- Closes the near end of a ball screw slide, indoors among dust and solder smoke. It carries no working load.
- Positions are from the channel's centre plane and underside.
- Channel: 102 wide, walls 41.5 high, M4 threads in its end at (±35, 5.5). It stands on the machine's bed by its underside, and the bed may reach under this part.
- Bearing block, flush with the channel's end: top at 56, M4 thread at (2, 43.5).
- A 3 mm sensor lead comes out at (−24, 38) through a rubber grommet made for a 5 mm hole in 2 mm sheet.
- A thin fixed cover may be added later, and this part should give its outline. The cover has to clear the carriage: deck at 53 up to 43 out, falling to 49 at 51 out; wings from 56 out below 54, and from 52 out above 59.
- Loads pass over at 67.
- 1,000 a year.

This part carries no working load, and the grommet wants 2 mm sheet, so it is a flat laser-cut blank in 5052, anodised dark. There are no bends and no threads: three 4.5 mm holes for the M4 screws and one of 5 mm for the grommet.

The outline does the rest. The bottom follows the channel at 102 mm. Its lower edge stands 0.5 mm above the channel's underside. The M4 screws have 0.25 mm of play to each side in their holes, so a plate level with the underside could hang that far below and hold the channel off its bed. This one still clears the bed by 0.25 mm if it drops straight, and by 0.15 mm at one corner if it hangs askew. Above 36 mm it widens to ears 110 mm across, which puts the cover's edge 4 mm outside the channel walls and 1 mm inside the wings. From 52 the corners slope in to a flat top 78 mm wide at 59. That slope passes over the deck's edge and under the wing heads. The top hides the bearing block by 3 mm and stays 8 mm under a passing load. Corners are rounded, since hands reach this end.

CAD program (build123d, mm):

```python
"""End plate."""

from build123d import *

CLEARANCE = {3: 3.4, 4: 4.5, 5: 5.5}  # ISO 273, medium
BASE_W = 102
END_SCREWS = [(-35, 5.5), (35, 5.5)]  # M4 of the end plate
BLOCK_LEFT = -20
TOP_SCREW = (2, 43.5)  # M4 of the end plate
END_T, END_H, END_FLAT, EAR_W, EAR_Z = 2, 59, 78, 110, (36, 39, 52)
END_GAP = 0.5  # the lower edge stays clear of the machine's bed, whatever the play in the screw holes
GROMMET_HOLE = 5
SENSOR_Z = 38
LEAD_OUT = 4
LEAD_X = BLOCK_LEFT - LEAD_OUT


def mirrored(half):
    """A right half of corners, followed by its left half."""
    return [*half, *((-x, *rest) for x, *rest in reversed(half))]


END_OUTLINE = mirrored([(BASE_W / 2, END_GAP, 2), (BASE_W / 2, EAR_Z[0], 1), (EAR_W / 2, EAR_Z[1], 2), (EAR_W / 2, EAR_Z[2], 3), (END_FLAT / 2, END_H, 10)])


def across(y):
    """The plane across the module at y, with x and z as its axes. It faces the end plate."""
    return Plane.XZ.offset(-y)


def from_far(y, spots):
    return [Pos(x, y, z) * Rot(-90, 0, 0) for x, z in spots]


def outline(plane, corners):
    """A sketch through corners (u, v, radius)."""
    with BuildSketch(plane) as sketch:
        Polygon(*[corner[:2] for corner in corners], align=None)
        for u, v, radius in corners:
            if radius:
                fillet(sketch.vertices().sort_by_distance((u, v, 0))[0], radius)
    return sketch.sketch


with BuildPart() as plate:
    extrude(outline(across(0), END_OUTLINE), END_T, dir=(0, -1, 0))
    with Locations(from_far(0, [*END_SCREWS, TOP_SCREW])):
        Hole(CLEARANCE[4] / 2, END_T)
    with Locations(from_far(0, [(LEAD_X, SENSOR_Z)])):
        Hole(GROMMET_HOLE / 2, END_T)

result = plate.part
```
